This pin carries the foot of the cylinder that raises a mini crane's boom. The cylinder pushes with up to 196 kN and swings through about 88 degrees as the boom rises, slowly and many times a day.

Measure from the outer face of one cheek. Two column cheeks, each 15.9 mm thick, stand 207 mm apart, so their outer faces are 238.8 mm apart. Both have a 40 mm hole, drilled in line. The cylinder's steel eye lies between them, 205 mm long, also bored 40.

The pin must neither turn in the cheeks nor wander out. The eye must be greased from outside without taking anything apart. It works in rain and site dust. It must come out for a cylinder change. Run in, the ballast has a tower 86 mm outside each cheek, in line with the pin; run out by its 500 mm, it leaves the way free. 150 a year.

The eye fills the fork to within 1 mm a side, so I size the pin for shear beside the cheeks. There each plane takes 98 kN. After the 9 mm grease bore about 1,190 mm2 is left, which makes 83 MPa. 42CrMo4, turned, tempered and ground, bears that easily and resists wear in a steel eye. It is ground to 39.9 mm, 0.1 under its holes.

A head and circlip would stop it wandering but let it turn. So one end stands 12 mm proud and has a flat slot, 5 mm deep and 6.7 wide, right at the cheek's face. A 6.35 mm holder plate screwed to the cheek enters it and stops both movements. Two screws free the pin. It is 253 mm long, so before it is drawn the ballast must be run out, and the boom propped.

The proud end takes an M10 x 1 grease nipple. Grease runs 85 mm in and leaves by a 4 mm cross hole, well inside the eye. The far tip is chamfered for fitting.

The model, in OpenSCAD:

```openscad
// Luff foot pin.

$fn = 96;

T16 = 15.88;
RUN = 0.1;  // a pin is ground this much under its holes
PIN_END = 12;
PIN_SLOT = [5, 6.7];  // the slot's depth and width
PIN_TIP = 2;
GREASE_WAY = 9;
GREASE_OUT = 4;
GREASE_REACH = 85;
NIPPLE = [10, 1, 9];  // the nipple's thread, pitch and depth
COLUMN_IN = 103.5;
COLUMN_OUT = COLUMN_IN + T16;
eps = 0.01;

function grease_depth(grip) = min(round(grip / 2), GREASE_REACH);

// From the nipple in the pin's end to the cross hole inside the eye.
module grease_way(top, grip, d) {
    r = GREASE_WAY / 2;
    end = -grease_depth(grip) - GREASE_OUT;

    translate([0, 0, top - NIPPLE[2]])
        cylinder(d = NIPPLE[0], h = NIPPLE[2] + eps);
    rotate_extrude()
        polygon([[0, top + eps], [r, top + eps], [r, end], [0, end - 0.3 * GREASE_WAY]]);
    translate([0, 0, -grease_depth(grip)])
        rotate([90, 0, 0])
            cylinder(d = GREASE_OUT, h = d + 2, center = true);
}

module plain_pin(d, grip) {
    r = (d - RUN) / 2;
    tip = -grip - PIN_TIP;

    rotate_extrude()
        polygon([
            [0, tip], [r - 2, tip], [r, tip + 2],
            [r, PIN_END - 1], [r - 1, PIN_END], [0, PIN_END]
        ]);
}

// The axle holder in its slot keeps it from turning and from wandering.
module held_pin(d, grip) {
    difference() {
        plain_pin(d, grip);
        translate([d / 2 - PIN_SLOT[0], -d, 0])
            cube([d, 2 * d, PIN_SLOT[1]]);
        grease_way(PIN_END, grip, d);
    }
}

held_pin(40, 2 * COLUMN_OUT);
```
